Eight magnets turn a motor's shaft through this sleeve, which also closes their magnetic circuit. Datum: the sleeve's front end, on the axis.

- Shaft: 12.98 diameter, with a shoulder at the front end. A key 3 wide stands 1.2 above the shaft from 19.5 to 29.5 behind the datum. The sleeve is pushed on from the rear with retaining compound.
- Magnets: 30 long, inner radius 10.52, spaced every 45° with parallel gaps of 1.7 between them. They are bonded on. One magnet's middle must lie over the key.
- Peak torque 1.91 N m, both ways; 4500 rpm.
- Half of each magnet's flux, 3.2 T mm per mm of length, passes round the sleeve to each neighbour.
- Quantity: 20,000 a year.

Flux decides both material and wall. The sleeve is magnetic steel, 21 outside and 13 inside, so its 4 mm wall carries 3.2 / 4 = 0.8 T between magnets, well short of saturation.

Eight ribs, 1.5 wide and 0.8 high, stand in the 1.7 gaps. They space the magnets during bonding and back up the glue: 1.91 N m at about 10.9 mm radius is 22 N a rib.

The section is the same all along, so it can be pressed from powder along its axis and sintered, with the ribs formed at no extra cost. The bore is then reamed to H7, which leaves 0.02 for the compound, and chamfered 0.4 at both ends.

The keyway is broached right through, since the sleeve must slide over the key. It is 1.4 deep, 0.2 clear of the key's top. It lies under a magnet's middle, where least flux runs round the wall, so the thinner 2.6 there does little harm.

The model, in CadQuery:

```python
"""Rotor core. Sintered sleeve with its keyway toward +x; its ribs space the magnets and take their torque."""

import cadquery as cq

SHEETS, SHEET_T = 60, 0.5
STACK_L = SHEETS * SHEET_T  # the sleeve is solid, and as long as the stator's stack of 60 sheets
POLES = 8
CORE_D = 21
CORE_BORE = 13
KEY_W = 3
KEY_WAY = 1.4
CORE_RIB_W, CORE_RIB_H = 1.5, 0.8


def core_ribs():
    rib = (
        cq.Workplane("XY")
        .box(2 * CORE_RIB_H, CORE_RIB_W, STACK_L, centered=(True, True, False))
        .edges("|Z")
        .fillet(0.3)
        .val()
    )
    return (
        cq.Workplane("XY")
        .polarArray(CORE_D / 2, 180 / POLES, 360, POLES)
        .eachpoint(lambda loc: rib.moved(loc))
    )


def core_sleeve():
    c = 0.4
    return (
        cq.Workplane("XY")
        .circle(CORE_D / 2)
        .circle(CORE_BORE / 2)
        .extrude(STACK_L)
        .edges(cq.selectors.RadiusNthSelector(0))
        .chamfer(c)
        .union(core_ribs())
    )


keyway = cq.Workplane("XY").box(
    CORE_BORE / 2 + KEY_WAY, KEY_W, STACK_L, centered=(False, True, False)
)

result = core_sleeve().cut(keyway)
```
